Twelve times a year we need a part that shares air at 5.5 bar, cooling water at 3 bar and 3 l/min, and a chuck's vacuum among the hoses of a wafer stage. Five 8 mm hoses leave to each side, from front to rear: lift air, then vacuum on the right but carriage air on the left, guide air, water out to the coils and water back; air arrives by an 8 mm hose from the front, water and vacuum by 8 mm elbows from above, and three 4 mm air hoses and an M10 x 1 pressure switch connect too. It stands in a drip pan on two M5 studs 50 mm tall, 22 left and 27 forward, and 20 right and 47 rearward of its centre, with the pan's rim 68 behind the centre and granite 115 above the pan's floor.

Every passage is a straight drilling that starts at a port, so none needs a plug that could leak. The block is 6061, 80 x 110 x 40 mm, milled square, drilled and tapped from four sides, and anodised against the water.

The hoses leave in five lanes 18 mm apart, which keeps 4 mm between fittings 14 mm across. Most lanes are drilled from both sides to the middle. One 5 mm drilling from the front, 58 mm deep, crosses the first three and joins the air. It stops 11 mm short of the water.

The vacuum shares the second lane with carriage air. On the right that lane is drilled only 22 mm deep, which leaves 14 mm of metal to the air gallery.

Water at 3 l/min runs through a 5 mm passage at 2.5 m/s, which is moderate. Two 5.5 mm holes clear of the passages take the studs.

CAD program (CadQuery, mm):

```python
"""Supply manifold. Three air lanes joined by a gallery and two coolant lanes, open to both sides. The second on the right is the vacuum's."""

import math
import cadquery as cq

RIGHT = (1, 0, 0)
LEFT = (-1, 0, 0)
FRONT = (0, -1, 0)
UP = (0, 0, 1)
POINT = 0.5 / math.tan(math.radians(59))


def row(count, pitch, middle=0):
    return [middle + (k - (count - 1) / 2) * pitch for k in range(count)]


def facing(point, way):
    """A place whose z points along way."""
    return cq.Location(cq.Plane(origin=point, normal=way))


def port(body, places, tube, depth):
    """The thread for a push-in fitting, M5 or M10 x 1, and the passage behind it."""
    if tube == 8:
        section = [(0, 0), (5, 0), (5, -9), (4.5, -9), (4.5, -12), (2.5, -12 - POINT * (9 - 5)),
                   (2.5, -depth), (0, -depth - POINT * 5)]
    else:
        section = [(0, 0), (2.5, 0), (2.5, -6), (2.1, -6), (2.1, -depth), (0, -depth - POINT * 4.2)]
    tool = cq.Workplane("XZ").polyline(section).close().revolve(360, (0, 0, 0), (0, 1, 0)).val()
    for place in places:
        body = body.cut(cq.Workplane(obj=tool.moved(place)))
    return body


SUPPLY_LANES = row(5, 18)
SUPPLY_STUDS = [(-22, -27), (20, 47)]
SUPPLY_SIDE_PORTS = [facing((x, y, 20), way) for x, way in ((40, RIGHT), (-40, LEFT)) for y in SUPPLY_LANES]
SUPPLY_INLETS = [facing((0, -55, 20), FRONT),  # air; coolant in and out, vacuum
                 *[facing((x, SUPPLY_LANES[lane], 40), UP) for x, lane in ((12, 3), (-12, 4), (26, 1))]]
SUPPLY_VALVE_PORTS = [facing((18, -55, 20), FRONT), facing((-18, -55, 20), FRONT),
                      facing((24, SUPPLY_LANES[2], 40), UP)]
PRESSURE_SWITCH_AT = facing((-22, SUPPLY_LANES[2], 40), UP)

part = cq.Workplane("XY").box(80, 110, 40, centered=(True, True, False))
part = port(part, SUPPLY_SIDE_PORTS[:1] + SUPPLY_SIDE_PORTS[2:], 8, 40)
part = port(part, SUPPLY_SIDE_PORTS[1:2], 8, 22)
part = port(part, SUPPLY_INLETS[:1], 8, 58)
part = port(part, [*SUPPLY_INLETS[1:], PRESSURE_SWITCH_AT], 8, 20)
part = port(part, SUPPLY_VALVE_PORTS, 4, 19)
part = part.cut(cq.Workplane("XY").pushPoints(SUPPLY_STUDS).circle(5.5 / 2).extrude(40))

result = part
```
